- Closes the front of a press's ram guide and holds the ram back against its teeth.
- Datum: centre of the plate's back, z to the front, y up.
- It lies on an iron face 42 mm wide and 65 mm high, split by a channel 19.1 mm wide.
- Four M6 bolts at x ±15, y ±26.5.
- The ram's front is at z −1. A loose strip, 18 × 54 × 2.28 mm with 3.5 mm corners, lies on it and must be kept in place.
- Two M6 hexagon screws at y ±11.5 push the strip from the front, each with a lock nut.
- Load: 4.2 kN forward in normal work. With the ram wound against its stop, about 14 kN comes on one screw.
- Visible, painted surroundings; 4,000 a year.

The 14 kN on one screw decides the material. Between bolt rows 53 mm apart it bends the plate with 14 × 38 × 15 / 53 = 151 N m. Taking the section there as 36 × 9.3 mm, that is about 290 MPa. Grey iron could crack, so the plate is ductile iron, 11 mm thick.

It is sand cast face down with 1.5° draft, milled and painted. A pocket 1.7 mm deep in the back, 0.3 mm larger all round than the strip, holds it by 1.28 mm of its thickness and leaves 0.42 mm for adjustment.

The front has a panel sunk 1.5 mm. Flat lands remain under the bolt heads, and two bosses, 12 mm across their tops, seat the lock nuts. The adjusting threads keep 9.3 mm of length.

The model, in OpenSCAD:

```openscad
// Face plate.

$fn = 96;

DRAFT = 1.5;
BLEND = 2.5;
EDGE_R = 2;
M6 = 6;
M6_CLEAR = 6.6;
HEAD_W = 42;
BOLT_Y = 15;
BOLT_Z = 26.5;
PLATE_T = 11;
PLATE_H = 66;
PLATE_R = 1;
PANEL_W = 27;
PANEL_H = 48;
PANEL_DEPTH = 1.5;
PANEL_DRAFT = 30;
LAND_R = 8;
ADJUSTER_Z = 11.5;
ADJUSTER_BOSS_D = 14;
GIB_W = 18;
GIB_H = 54;
GIB_R = 3.5;
GIB_PLAY = 0.3;
POCKET_DEPTH = 1.7;
BOLTS = [for (z = [BOLT_Z, -BOLT_Z], y = [-BOLT_Y, BOLT_Y]) [y, z]];
ADJUSTERS = [[0, ADJUSTER_Z], [0, -ADJUSTER_Z]];

eps = 0.01;
steps = $fn / 8; // segments per blend arc
lean = tan(PANEL_DRAFT);
floor_z = PLATE_T - PANEL_DEPTH;

// Section of a drafted wall and the fillet at its foot, up to height h:
// [offset from the wall's sharp foot, height above the floor]
function wall(h) = concat(
    [for (i = [0:steps])
        let (a = (90 - PANEL_DRAFT) * i / steps)
        [EDGE_R * (sin(a) - tan((90 - PANEL_DRAFT) / 2)), EDGE_R * (1 - cos(a))]],
    [[h * lean, h]]
);

function arc(c, r, a0, a1, first = 0, last = steps) =
    [for (i = [first:last])
        let (a = a0 + (a1 - a0) * i / steps)
        c + r * [cos(a), sin(a)]];

// One quarter of the panel's outline, grown by d: blend, bolt land, blend
function panel_quarter(d) =
    let (
        bolt = [BOLT_Y, BOLT_Z],
        reach = LAND_R + BLEND,
        x1 = PANEL_W / 2 - BLEND,
        y2 = PANEL_H / 2 - BLEND,
        c1 = [x1, BOLT_Z - sqrt(pow(reach, 2) - pow(BOLT_Y - x1, 2))],
        c2 = [BOLT_Y - sqrt(pow(reach, 2) - pow(BOLT_Z - y2, 2)), y2],
        a1 = atan2(bolt.y - c1.y, bolt.x - c1.x),
        a2 = atan2(bolt.y - c2.y, bolt.x - c2.x)
    )
    concat(
        arc(c1, BLEND + d, 0, a1),
        arc(bolt, d - LAND_R, a1, a2, 1, steps - 1),
        arc(c2, BLEND + d, a2, 90)
    );

function panel_outline(d) =
    let (q = panel_quarter(d), n = len(q) - 1)
    concat(
        q,
        [for (i = [n:-1:0]) [-q[i].x, q[i].y]],
        [for (p = q) -p],
        [for (i = [n:-1:0]) [q[i].x, -q[i].y]]
    );

// the sunk panel, lofted from its floor to its wider rim
module recess() {
    section = wall(PANEL_DEPTH + eps);
    rings = [for (s = section) [for (p = panel_outline(s[0])) [p.x, p.y, floor_z + s[1]]]];
    n = len(rings[0]);
    top = len(rings) - 1;

    polyhedron(
        points = [for (ring = rings) each ring],
        faces = concat(
            [[for (i = [0:n - 1]) i]],
            [for (k = [0:top - 1], i = [0:n - 1])
                let (j = (i + 1) % n, lower = k * n, upper = lower + n)
                each [
                    [lower + i, upper + i, upper + j],
                    [lower + i, upper + j, lower + j]
                ]],
            [[for (i = [n - 1:-1:0]) top * n + i]]
        ),
        convexity = 6
    );
}

module bosses() {
    section = wall(PANEL_DEPTH);
    r = ADJUSTER_BOSS_D / 2;

    for (p = ADJUSTERS)
        translate([p.x, p.y, floor_z])
            rotate_extrude()
                polygon(concat(
                    [[0, -1], [r - section[0][0], -1]],
                    [for (s = section) [r - s[0], s[1]]],
                    [[0, PANEL_DEPTH]]
                ));
}

// Parted at its back, which lies on z = 0; its length runs along y.
module plate_casting() {
    difference() {
        hull()
            for (x = [-1, 1], y = [-1, 1])
                translate([x * (HEAD_W / 2 - PLATE_R), y * (PLATE_H / 2 - PLATE_R), 0])
                    cylinder(h = PLATE_T, r1 = PLATE_R, r2 = PLATE_R - PLATE_T * tan(DRAFT));
        recess();
    }
    bosses();
}

// the gib's pocket
module pocket() {
    r = GIB_R + GIB_PLAY;
    translate([0, 0, -eps])
        linear_extrude(POCKET_DEPTH + eps)
            offset(r = r)
                offset(delta = -r)
                    square([GIB_W + 2 * GIB_PLAY, GIB_H + 2 * GIB_PLAY], center = true);
}

module holes(points, d) {
    for (p = points)
        translate([p.x, p.y, -eps])
            cylinder(h = PLATE_T + 2 * eps, d = d);
}

difference() {
    plate_casting();
    holes(ADJUSTERS, M6);
    holes(BOLTS, M6_CLEAR);
    pocket();
}
```
